A pipette's small drive motor needs a part on its rear shaft that gives an optical fork ten counts a turn, with direction, and gives a brake something to press on. Heights run from the motor's rear face: the 1.5 mm shaft has a shoulder at 2.5 mm and, from there to its end at 5 mm, a flat 0.5 mm from its centre; the fork's 2.2 mm gap is centred at 3 mm, reaches from 6.5 mm radius inward to 3.7 mm and has two channels 0.8 mm apart; and a rubber pad, 2.4 mm square with 1 mm corner radii, waits at 4 mm height and 3.2 mm radius, on a round pin that is free to turn and can come down 1 mm. The part spins at up to 6200 rpm in a closed, dry space 5.5 mm high and 12.2 mm across at the fork's gap, and 20,000 are needed a year.

Counting and braking share one face here, so the disc is divided into two zones. The pad, while it sits square, reaches 4.4 mm radius, but when it turns by 45 degrees, a corner reaches 3.2 + 1.28 = 4.48 mm. Notches from 4.45 mm would clear the square pad only: the turned one would run over their edges by 0.03 mm. So the notches start at 4.6 mm, which leaves the turned corner 0.12 mm.

Ten notches, 1.6 mm wide, give the counts. Midway along the fork's arms, at 5.1 mm radius, their pitch is 2π x 5.1 / 10 = 3.2 mm. Notch and web are then equal, and the channels' 0.8 mm is a quarter of the pitch, which is what tells the direction.

The disc is 1 mm thick, which leaves 0.6 mm to the fork on each side and puts its face 0.5 mm under the waiting pad. The other 0.5 mm of the pad's travel is left for pressing and for wear. At 11.6 mm across it clears the wall by 0.3 mm. A 3.6 mm hub uses the whole 2.5 mm of the shaft's flat and stays 0.2 mm inside the pad while that sits square, and 3.2 - 1.28 - 1.8 = 0.12 mm when it has turned by 45 degrees.

I mould it in acetal, which is light and holds small details well. It must be coloured with carbon black, because natural acetal 1 mm thick lets some of the fork's light through. The bore is 1.46 mm, a light press on the shaft, and its flat carries the torque.

CAD program (build123d, mm):

```python
"""Brake disc. Z = 0 is its underside, on the shaft's shoulder, 2.5 mm above the motor's rear face. The flat drives it; it is shut in between the shoulder and the roof of its space. The brake pad bears between the hub and the counting notches."""

from build123d import *

CUT = Mode.SUBTRACT
COUNTS = 10
SHAFT_D = 1.5
SHAFT_FLAT = 0.5
DISC_D = 11.6


def turned(*points):
    """A round body about Z from its outline as (radius, height)."""
    with BuildPart() as part:
        with BuildSketch(Plane.XZ):
            Polygon(*points, align=None)
        revolve(axis=Axis.Z)
    return part.part


def tube(d, bore, z0, z1):
    return turned((bore / 2, z0), (d / 2, z0), (d / 2, z1), (bore / 2, z1))


def block(xs, ys, zs):
    (x0, x1), (y0, y1), (z0, z1) = sorted(xs), sorted(ys), sorted(zs)
    return Solid.make_box(x1 - x0, y1 - y0, z1 - z0, Plane((x0, y0, z0)))


def flatted(d, z0, z1):
    """The motor's shaft, or a bore that suits it."""
    return tube(d, 0, z0, z1).cut(block((-2, 2), (SHAFT_FLAT + (d - SHAFT_D) / 2, 2), (z0, z1)))


with BuildPart() as part:
    with BuildSketch():
        Circle(DISC_D / 2)
        with PolarLocations(DISC_D / 2, COUNTS):
            Rectangle(2.4, 1.6, mode=CUT)  # starts outside the pad's corners, however the pad turns
    extrude(amount=1)
    add(tube(3.6, 0, 1, 2.5))
    add(flatted(SHAFT_D - 0.04, 0, 2.5), mode=CUT)

result = part.part
```
